- Holds a plastic tool housing while screws are driven into it from above.
- Housing: 84 x 262 mm, 35 mm high, corner radius 20 mm. The operator drops it in by hand, hundreds of times a shift, and it must not be scratched.
- Datum: the housing's middle, on the fixture's base.
- The housing's underside lies 8 mm above the base.
- Base: two 6 mm locating pins, one round and one diamond, at (0, ±140) mm, with 9 mm flanges standing 1.8 mm proud; M4 threads at (±30, ±140) mm.
- Loads: 330 N from the lid, 40 N from the bit, 3 N m of twist.
- Hinge posts start 51 mm to one side; on the same side the washers of two M6 screws, at y = ±126 mm, start at 49 mm. The base ends 153 mm from the middle.
- The housing's side recess, from 12 mm above its underside, must stay open.
- 400 a year.

Phenolic laminate is softer than metal on a plastic housing, and stiff enough to locate it. The twist is mild: between its 20 mm corners the housing's long sides are straight for 222 mm, and 3 N m over 222 mm is 14 N at their ends.

The nest is milled from a 96 x 296 x 16 mm block. Its pocket is 8 mm deep, which leaves the 8 mm floor asked for and stays below the side recess. Play is 0.2 mm all round.

For quick loading the rim has a lead-in 2.5 mm wide at 30 degrees from vertical. It goes 4.3 mm down and leaves 3.7 mm of straight wall to locate the part.

Screws and pins sit in the end walls, outside the pocket. The M4 heads are sunk 8 mm, out of the housing's way. Under each 6 mm pin hole an 11 mm recess, 2 mm deep, takes the pin's flange, so the nest lies flat.

CAD program (build123d, mm):

```python
"""Nest."""

import math
from build123d import *

UP = (0, 0, 1)
DOWN = (0, 0, -1)
CUT = Mode.SUBTRACT


def grid(xs, ys, zs):
    """Every point with these coordinates; each is a number or several."""
    xs, ys, zs = ([v] if isinstance(v, (int, float)) else v for v in (xs, ys, zs))
    return [(x, y, z) for x in xs for y in ys for z in zs]


def pair(half, middle=0):
    return middle - half, middle + half


THREAD = {3: (0.5, 2.5, 3.4, 6), 4: (0.7, 3.3, 4.5, 8), 5: (0.8, 4.2, 5.5, 10), 6: (1, 5, 6.6, 11), 8: (1.25, 6.8, 9, 15), 10: (1, 9, 11, 18), 12: (1.75, 10.2, 13.5, 20)}
LEAD_IN = 0.5
DOWEL = 6
DOWEL_RECESS = (11, 2)
NEST, NEST_POCKET, NEST_SUNK = (96, 296, 16), 8, 8
NEST_PLAY, NEST_LEAD = 0.2, (2.5, 30)  # width and angle of the lead-in round the pocket
NEST_SCREWS, NEST_DOWELS = grid(pair(30), pair(140), NEST[2]), grid(0, pair(140), 0)
WORK, WORK_R = (84, 262, 35), 20


def facing(points, way):
    """A frame at each point whose z runs that way."""
    return [Location(Plane(origin=p, z_dir=way)) for p in points]


def boss(d, points, way, length, mode=Mode.ADD):
    with Locations(*facing(points, way)):
        Cylinder(d / 2, length, align=(Align.CENTER, Align.CENTER, Align.MIN), mode=mode)


def drill(d, points, way, depth):
    boss(d, points, way, depth, CUT)


def cone(d0, d1, points, way, length, mode=CUT):
    with Locations(*facing(points, way)):
        Cone(d0 / 2, d1 / 2, length, align=(Align.CENTER, Align.CENTER, Align.MIN), mode=mode)


def shifted(points, way, far):
    return [tuple(Vector(p) + Vector(way) * far) for p in points]


def clear(m, points, way, depth, sunk=0):
    """A clearance hole, with a counterbore if the head is sunk."""
    drill(THREAD[m][2], points, way, depth)
    if sunk:
        drill(THREAD[m][3], points, way, sunk)


def seat(d, points, way, depth):
    """A fitted bore with its lead-in."""
    drill(d, points, way, depth)
    cone(d + 2 * LEAD_IN, d, points, way, LEAD_IN)


def pin_seat(points, way, depth):
    """A locating pin's bore, behind the recess for its flange."""
    d, deep = DOWEL_RECESS
    drill(d, points, way, deep)
    seat(DOWEL, shifted(points, way, deep), way, depth - deep)


def outline(corners, holes=()):
    """A sketch through corners (u, v), or (u, v, radius) where they are rounded."""
    with BuildSketch(mode=Mode.PRIVATE) as sketch:
        for ring, mode in [(corners, Mode.ADD), *((hole, CUT) for hole in holes)]:
            Polygon(*(c[:2] for c in ring), align=None, mode=mode)
            for u, v, radius in (c for c in ring if len(c) == 3):
                fillet(sketch.vertices().sort_by_distance((u, v, 0))[0], radius)
    return sketch.sketch


def oblong(u, v, radius=0):
    return [(a, b, radius)[:3 if radius else 2] for a, b in ((u[0], v[0]), (u[1], v[0]), (u[1], v[1]), (u[0], v[1]))]


def prism(axis, corners, span, holes=(), mode=Mode.ADD):
    """Extrudes an outline along X (corners are y, z), Y (x, z) or Z (x, y)."""
    plane = {"X": Plane.YZ.offset(span[0]), "Y": Plane.XZ.offset(-span[1]), "Z": Plane.XY.offset(span[0])}[axis]
    extrude(plane * outline(corners, holes), amount=span[1] - span[0], dir=plane.z_dir, mode=mode)


NEST_OUTLINE = oblong(pair(WORK[0] / 2 + NEST_PLAY), pair(WORK[1] / 2 + NEST_PLAY), WORK_R)
NEST_LEAD_H = NEST_LEAD[0] / math.tan(math.radians(NEST_LEAD[1]))

with BuildPart() as nest:
    prism("Z", oblong(pair(NEST[0] / 2), pair(NEST[1] / 2), 4), (0, NEST[2]))
    prism("Z", NEST_OUTLINE, (NEST[2] - NEST_POCKET, NEST[2]), mode=CUT)
    top = nest.faces().sort_by(Axis.Z)[-1]
    chamfer(top.inner_wires()[0].edges(), NEST_LEAD[0], NEST_LEAD_H, reference=top)
    clear(4, NEST_SCREWS, DOWN, NEST[2], NEST_SUNK)
    pin_seat(NEST_DOWELS, UP, NEST[2])

result = nest.part
```
